Design the handle by which a wind-up desk toy is wound. It is seen more than any other piece, so it should look like a classic clock key.

It drives an upright steel shaft, 2.2 mm square with corners rounded to 2.72 mm. Take the top of the frame's bearing tab as zero. The shaft ends 11.0 mm above it and has a round groove, 2.2 mm in diameter, from 8.4 to 9.5 mm. The handle must not rub on the tab or pull off the shaft. The toy's spring stands 7.3 mm to one side of the shaft's axis and reaches 3.9 mm above the tab.

Winding takes about 40 N mm; the toy safety test applies 340 N mm. The carton allows 45 mm above the tab and a sweep of 50 mm diameter. Indoor use, bare fingers, 30,000 a year.

A separate bow and socket would need a joint that carries 340 N mm, so I blank both from one 1 mm sheet of DC01, nickelled and tinted gold. The stem is pressed to a channel and closed round the shaft at assembly.

Closed, it is 4.2 mm square outside, with a 0.2 mm seam, and grips the flats of the shaft. Its foot stays 0.6 mm above the tab. Two back corners are staked into the groove, which keeps the key from pulling off. A formed scoop carries the channel's shape into the flat bow, so the sheet does not change section abruptly at the neck.

The bow is 42.8 mm wide and 22.4 mm high, and starts well above the spring. Fingers at the side lobes, 14.4 mm out, need 340 / 28.8 = 12 N each in the test and under 2 N in use. A 10.6 mm eye and two of 7.4 mm give it the look of a clock key. Its top is 35.5 mm above the tab.

The model, in build123d:

```python
"""Key bow. Bow and stem are one sheet, whose middle lies on z = 0. The stem leaves the die as a channel, and is closed round the winding shaft.

Y points up, from the middle of the bow, 24.3 above the top of the tab. BOW_MIDDLE, STEM_FOOT and GROOVE_TOP are heights above the table, on which the top of the tab is at 54.5."""

from math import acos, cos, degrees, pi, radians, sin, sqrt
from build123d import *

def polar(length, angle, start=(0, 0)):
    return (start[0] + length * cos(radians(angle)), start[1] + length * sin(radians(angle)))


SQUARE = 2.2
KEY_SHEET = 1.0
BOW_MIDDLE, BOW_HALF, BOW_WAIST, LOBE_AT, LOBE_R = 78.8, 11.2, 12.3, 14.4, 7.0
EYE_D, EYE_DROP, SIDE_EYE_D, BOW_FILLET = 10.6, 2.1, 7.4, 0.6
STEM_FOOT, STEM_BEND_R, STEM_SEAM, KEY_NECK, KEY_MOUTH = 55.1, 0.5, 0.2, 1.2, 1.0
GROOVE_TOP = 64.0
GROOVE_WIDTH = 1.1
KEY_STAKE_D, KEY_STAKE = 0.9, 0.22  # the back corners of the stem are staked into the groove
BASE = (Align.CENTER, Align.CENTER, Align.MIN)


def walk(start, heading, path):
    """Start point and heading of each stretch of a path of straights and arcs, and its end."""
    stops = [(start, heading)]
    for size, turn in path:
        if turn:
            hand = 90 if turn > 0 else -90
            start = polar(size, heading + turn - hand, polar(size, heading + hand, start))
        else:
            start = polar(size, heading, start)
        heading += turn
        stops.append((start, heading))
    return stops


def path_wire(start, heading, path):
    with BuildLine(mode=Mode.PRIVATE) as line:
        for (at, way), (size, turn) in zip(walk(start, heading, path), path):
            if turn:
                JernArc(at, polar(1, way), size, turn)
            else:
                Line(at, polar(size, way, at))
    return line.wire()


def strip_outline(start, heading, path, thickness):
    """A bent strip, edge on, from its centre line."""
    stops = walk(start, heading, path)
    with BuildSketch(mode=Mode.PRIVATE) as outline:
        with BuildLine():
            for side in (-thickness / 2, thickness / 2):
                add(path_wire(polar(side, heading - 90, start), heading, [(size + side * ((turn > 0) - (turn < 0)), turn) for size, turn in path]))
            for at, way in (stops[0], stops[-1]):
                Line(polar(thickness / 2, way + 90, at), polar(thickness / 2, way - 90, at))
        make_face()
    return outline.sketch


STEM_R, STEM_FLAT, STEM_BACK = STEM_BEND_R + KEY_SHEET / 2, SQUARE / 2 - STEM_BEND_R, (SQUARE + KEY_SHEET) / 2
SCOOP_TURN = degrees(acos(1 - STEM_BACK / (2 * STEM_R)))
SCOOP_PATH = [(STEM_FLAT, 0), (STEM_R, SCOOP_TURN), (STEM_R, -SCOOP_TURN)]
TWIST_PATH = [(STEM_FLAT, 0), (STEM_R, (SCOOP_TURN + 90) / 2), (2 * STEM_R, -SCOOP_TURN / 2)]
NECK_PATH = [(STEM_FLAT, 0), (STEM_R, 90), (2 * STEM_FLAT, 0)]
WING_PATH = [(STEM_R, 90), (STEM_FLAT - STEM_SEAM / 2, 0)]
OPEN_WING = pi / 2 * STEM_R + STEM_FLAT - STEM_SEAM / 2
SCOOP_R = walk((0, 0), 0, SCOOP_PATH)[-1][0][0]
BOW_FOOT = -BOW_HALF
STEM_TOP, STEM_END = BOW_FOOT - KEY_NECK, STEM_FOOT - BOW_MIDDLE


def key_section(path):
    return strip_outline((0, -STEM_BACK), 0, path, KEY_SHEET)


def bow_outline():
    waist = sqrt(LOBE_R ** 2 - (LOBE_AT - BOW_WAIST) ** 2)
    with BuildSketch(mode=Mode.PRIVATE) as flat:
        with BuildLine():
            for side in (-1, 1):
                ThreePointArc((-BOW_WAIST, side * waist), (0, side * BOW_HALF), (BOW_WAIST, side * waist))
                ThreePointArc((side * BOW_WAIST, -waist), (side * (LOBE_AT + LOBE_R), 0), (side * BOW_WAIST, waist))
        make_face()
        fillet([v for v in flat.vertices() if abs(abs(v.X) - BOW_WAIST) < 0.01], BOW_FILLET)
    return flat.sketch


BOW_HOLES = [((0, -EYE_DROP), EYE_D), ((-LOBE_AT, 0), SIDE_EYE_D), ((LOBE_AT, 0), SIDE_EYE_D)]
crimped = True

with BuildPart() as key:
    with BuildSketch(Plane.XZ.offset(-BOW_FOOT)):  # the scoop runs out in the bow
        add(key_section(SCOOP_PATH))
    revolve(axis=Axis((0, BOW_FOOT, 0), (0, 0, 1)), revolution_arc=90)
    for at, path in ((BOW_FOOT, SCOOP_PATH), (BOW_FOOT - KEY_NECK / 2, TWIST_PATH), (STEM_TOP, NECK_PATH)):
        with BuildSketch(Plane.XZ.offset(-at)):
            add(key_section(path))
    loft()
    with BuildSketch(Plane.XZ.offset(-STEM_TOP)):
        add(key_section(NECK_PATH + (WING_PATH if crimped else [(OPEN_WING, 0)])))
    extrude(amount=STEM_TOP - STEM_END)
    if crimped:  # the wings' top edges slope down to the seam
        with BuildSketch(Plane.XY.offset(STEM_FLAT)):
            Polygon((0, STEM_TOP - KEY_MOUTH), (STEM_BACK + KEY_SHEET / 2, STEM_TOP), (0, STEM_TOP), align=None)
        extrude(amount=SQUARE, mode=Mode.SUBTRACT)
        corner = Plane((STEM_FLAT, GROOVE_TOP - GROOVE_WIDTH / 2 - BOW_MIDDLE, -STEM_FLAT), z_dir=(1, 0, -1))
        for start, mode in ((STEM_BEND_R, Mode.ADD), (STEM_BEND_R + KEY_SHEET, Mode.SUBTRACT)):
            with Locations(corner.offset(start - KEY_STAKE)):
                Cylinder(KEY_STAKE_D / 2, 2 * KEY_STAKE, align=BASE, mode=mode)
    else:
        with BuildSketch(Plane.YZ):
            Polygon((STEM_TOP, STEM_FLAT), (STEM_TOP, STEM_FLAT + OPEN_WING), (STEM_TOP - KEY_MOUTH, STEM_FLAT + OPEN_WING), align=None)
        extrude(amount=SQUARE, mode=Mode.SUBTRACT)
    mirror(about=Plane.YZ)
    with BuildSketch(Plane.XY.offset(-KEY_SHEET / 2)):
        add(bow_outline())
        for at, d in [*BOW_HOLES, ((0, BOW_FOOT), 2 * SCOOP_R)]:
            with Locations(at):
                Circle(d / 2, mode=Mode.SUBTRACT)
    extrude(amount=KEY_SHEET)

result = key.part
```
